A foam leg cover will be fitted over a prosthesis, and it needs a soft start at the ankle. Design that start, 1,500 a year.

It is glued to a firm foam collar on the ankle top, which is egg-shaped, 119 mm long and 72 mm wide. From 3 mm above the ankle top the collar is a cone of the same egg shape: 105 by 62 mm at the bottom, 92 by 55 mm at its end, 14.5 mm up. Under the cone is a ledge almost as wide as the ankle. Two notches, 9 mm wide and 4 mm deep, are cut through the cone's top edge at the inner and outer ankle, under the side screws.

Fitters pull collar and cuff together 22 mm up the pylon to reach the screws below, so the cuff must not catch on anything or stand above the collar. It bears only finger pressure. Sweat and rain get to it. From outside, the foot should run into the leg without a step.

With only fingers pressing on it, the cuff can be as soft as the leg cover that follows. I pour polyurethane foam at 0.1 g/cm³ and Shore A 5.

The inside is the collar's own cone, so the glue has all of the face to hold on but the two notches, about 2 % of it, which the cuff bridges, and the cuff centres itself. It sits on the ledge and ends level with the collar's top.

Outside it starts at 99 % of the ankle's width, which hides the joint. It stays nearly full to 9.5 mm up, then rounds in to 86 % at the top. That looks like an ankle, and it leaves a wall of about 3.5 to 7 mm all round, thick enough to be pulled without tearing.

The mould is simple: a cavity for the outside and a cone on the core for the seat.

The part in CadQuery (millimetres):

```python
"""Cover cuff."""

import cadquery as cq

RIM = [
    (-2, 62),  # back of the heel
    (-17, 52),
    (-30, 29),
    (-39, 3),  # inner ankle
    (-35, -21),  # arch
    (-30, -36),  # ball
    (-24, -45),
    (-17, -53),  # big toe
    (-10, -59),  # first toe gap
    (-3, -61),
    (4, -58),
    (12, -51),  # last toe gap
    (19, -42),  # little toe
    (27, -31),
    (34, -17),
    (37, 2),  # outer ankle
    (28, 29),
    (13, 52),
]
COLLAR_H, COLLAR_BAND = 14.5, 3
COLLAR_CORE = [(COLLAR_BAND, 0.86, 0.88), (COLLAR_H, 0.76, 0.77)]
CUFF = [(COLLAR_BAND, 0.99, 0.985), (9.5, 0.96, 0.93), (COLLAR_H, 0.86, 0.84)]


def blend(points, t):
    """The place t on the closed cubic B-spline that the points steer."""
    k, padded = int(t), [points[-1], *points, *points[:2]]
    f = t - k
    weights = ((1 - f) ** 3, 3 * f**3 - 6 * f**2 + 4, -3 * f**3 + 3 * f**2 + 3 * f + 1, f**3)
    return tuple(sum(p[i] * w / 6 for p, w in zip(padded[k:], weights)) for i in (0, 1))


def rim_outline(z, width=1, length=1):
    points = [blend(RIM, k / 2) for k in range(2 * len(RIM))]
    edge = cq.Edge.makeSpline(
        [cq.Vector(x * width, y * length, z) for x, y in points],
        periodic=True,
        parameters=list(range(len(points) + 1)),
    )
    return cq.Wire.assembleEdges([edge])


cuff = cq.Solid.makeLoft([rim_outline(*level) for level in CUFF])
core = cq.Solid.makeLoft([rim_outline(*level) for level in COLLAR_CORE])

result = cq.Workplane(obj=cuff).cut(cq.Workplane(obj=core))
```
